In a drone's bait release, a servo crank draws a sliding bolt. One small piece connects them.
- Crank: 7 mm radius, swinging 46 degrees to each side of straight down. The bolt slides level, 6.5 mm below the crank's pivot.
- With the release shut, the two joints are 12.97 mm apart along the slide and 1.64 mm in height, the crank's being the higher.
- Both joints are 2 mm cross pins with heads 0.8 mm thick. The piece lies flat beside the crank and the bolt's tongue, where 2.7 mm is free up to a wall, heads included.
- The channel's floor is 3.4 mm below the crank's joint at its lowest.
- Working pull: 27 N. A stalled servo makes 0.8 N m, which is 190 N here in the shut position.
- Salt water, no grease; 3,000 a year.

The two joints fix the centre distance: √(12.97² + 1.64²) = 13.07 mm. What's left to choose is the section, and the stalled servo decides it, not the bait.

I take stainless 316 sheet, 1 mm thick. With a pin head and some play it fits in the 2.7 mm beside the tongue. The piece is 5.5 mm wide with round ends, which clears the channel's floor by 0.65 mm at the lowest point. Beside each 2.1 mm hole 3.4 mm² of steel remain: 190 N gives 56 MPa, and the working pull only 8 MPa.

The holes are 0.1 mm larger than the pins, so salt doesn't seize them. The play costs little of the stroke.

A flat outline with two holes needs no tool of its own. It is laser cut, tumbled to take off the burr, and passivated.

The model, in build123d:

```python
"""Link."""

import math
from build123d import *

HOOK_Z = 73.5
GUIDE_END = 16
HOOK_EYE = 6
SERVO_Z = 80
SERVO_SHAFT_Y = 40
CRANK_R = 7
CRANK_SWING = 46
LINK_WIDE = 5.5
LINK_T = 1
CLEVIS_HOLE = 2.1


def sin(a):
    return math.sin(math.radians(a))


def cos(a):
    return math.cos(math.radians(a))


CRANK_PIN = (SERVO_SHAFT_Y - CRANK_R * sin(CRANK_SWING), SERVO_Z - CRANK_R * cos(CRANK_SWING))  # y and z, with the hook shut
HOOK_PIN = (GUIDE_END + HOOK_EYE, HOOK_Z)
LINK_LENGTH = math.dist(CRANK_PIN, HOOK_PIN)

with BuildPart() as link:
    with BuildSketch():
        SlotCenterToCenter(LINK_LENGTH, LINK_WIDE)
        with PolarLocations(LINK_LENGTH / 2, 2):
            Circle(CLEVIS_HOLE / 2, mode=Mode.SUBTRACT)
    extrude(amount=LINK_T)

result = link.part
```
